Every control surface of a foam-winged drone is moved by a small servo, which a renter must be able to change, and the foam alone can't hold it; 750 mounts are needed a year. The servo is 23 mm long, 27 mm wide and 12 mm deep, with an 8 mm output boss on one of its 23 x 12 mm ends, 5.5 mm off centre and at mid-depth, and its lead at the other end. A flat 1 mm strap of 38 x 14 mm, with two holes 31 mm apart along the 23 mm direction, closes the open face, and the pushrod pulls and pushes along that same direction with up to 28 N.

The mount has to pass 28 N into foam and still release the servo. I sinter a PA12 box that is glued in once, while the servo only drops in.

The pocket is 23.2 x 27.2 mm and 12 mm deep, so the strap lies flat on the servo and the frame together. Walls and floor are 1.2 mm.

Two ears as wide as the strap stand out on the sides that the pushrod loads. They run the full 13.2 mm height, so they back up the thin walls. The face that presses on the foam stays 29.6 x 13.2 mm with or without them, but their glued flanks add hold in shear. Their 1.7 mm pilots, 31 mm apart, take tapping screws.

Both ends are open over 20.2 mm of width and 10.5 mm of depth. The output boss passes at one end and the lead at the other, and the corners that remain keep the servo from sliding out.

CAD program (CadQuery, mm):

```python
"""Servo frame. Open toward z = 0, where the strap closes it"""

import cadquery as cq

GLUE = 0.1  # here the play on each side of the servo, which isn't glued
PILOT = 1.7  # for the 2.2 tapping screws
FRAME_WALL = 1.2
SERVO = (23, 27, 12)
STRAP, STRAP_PITCH = (38, 14), 31

length, width, depth = SERVO[0] + 2 * GLUE, SERVO[1] + 2 * GLUE, SERVO[2]

ears = cq.Workplane("XY").rect(*STRAP).extrude(depth + FRAME_WALL).edges("|Z").fillet(3)

result = (
    cq.Workplane("XY")
    .rect(length + 2 * FRAME_WALL, width + 2 * FRAME_WALL)
    .extrude(depth + FRAME_WALL)
    .edges("|Z")
    .fillet(1)
    .union(ears)
    .cut(cq.Workplane("XY").rect(length, width).extrude(depth))
    .cut(cq.Workplane("XY").rect(length - 3, width + 10).extrude(depth - 1.5))
    .cut(
        cq.Workplane("XY")
        .rarray(STRAP_PITCH, 1, 2, 1)
        .circle(PILOT / 2)
        .extrude(depth + FRAME_WALL)
    )
)
```
